- Purpose: anchors the front of an air cylinder to the sheet-steel beam of a mesh stretcher and takes the cylinder's whole pull.
- Beam: 2 mm web, 75 mm wide overall, its top face the datum. This part is welded to it, and the web can be pierced to locate it.
- Cylinder: axis 33.5 mm above the datum, with a 40 mm round nose passing through this part's plane. M8 threads lie on a 46.5 mm square; only the lower two, 10.25 mm above the datum, are used. Their sleeve nuts bear on this part.
- Screw heads are 13 mm across and must stay clear of weld.
- Load: 1,155 N forward along the cylinder axis; pegs at the cylinder's rear take the tipping.
- Dry indoor use. 1,500 a year.

The lug has to place the cylinder and carry 1,155 N into thin sheet. I use one laser-cut plate of 5 mm S355, welded in and powder-coated with the beam.

A tab 50 mm wide and 7 mm long drops through the web and stands 5 mm out below. It sets the position without measuring, and it can be welded from underneath, away from the screw heads. The sleeve nuts push 10.25 mm above the web, so the root sees 11.8 N m. Over the 50 × 5 mm tab that is 57 MPa.

Above the beam the plate is 65 mm wide and 22 mm high. A 42 mm saddle clears the cylinder's nose and leaves two ears, each with a 9 mm hole for its M8 screw. The ears' outer corners are rounded to 9 mm.

The part in OpenSCAD (millimetres):

```openscad
// Front lug.

$fn = 96;

LUG_W = 65;
LUG_H = 22;
LUG_T = 5;
SADDLE_D = 42;
LUG_TAB_W = 50;
LUG_TAB_H = 7;
CYL_Z = 33.5;
TIE_SQUARE = 46.5;
MOUNT_CLEAR = 9;

eps = 0.01;

// Profile of an upright with a saddle for the cylinder's boss and two holes for its lower sleeve nuts.
module cylinder_plate(width, bottom, top, corner) {
    difference() {
        hull() {
            translate([-width / 2, bottom])
                square([width, top - bottom - corner]);
            for (side = [-1, 1])
                translate([side * (width / 2 - corner), top - corner])
                    circle(r = corner);
        }

        // saddle
        translate([0, CYL_Z])
            circle(d = SADDLE_D);

        // holes
        for (side = [-1, 1])
            translate([side * TIE_SQUARE / 2, CYL_Z - TIE_SQUARE / 2])
                circle(d = MOUNT_CLEAR);
    }
}

module tab() {
    translate([-LUG_TAB_W / 2, -LUG_TAB_H])
        square([LUG_TAB_W, LUG_TAB_H + eps]);
}

module lug() {
    // profile x runs along Y, profile y along Z, thickness along X
    rotate([90, 0, 90])
        linear_extrude(height = LUG_T)
            union() {
                cylinder_plate(LUG_W, 0, LUG_H, 9);
                tab();
            }
}

lug();
```
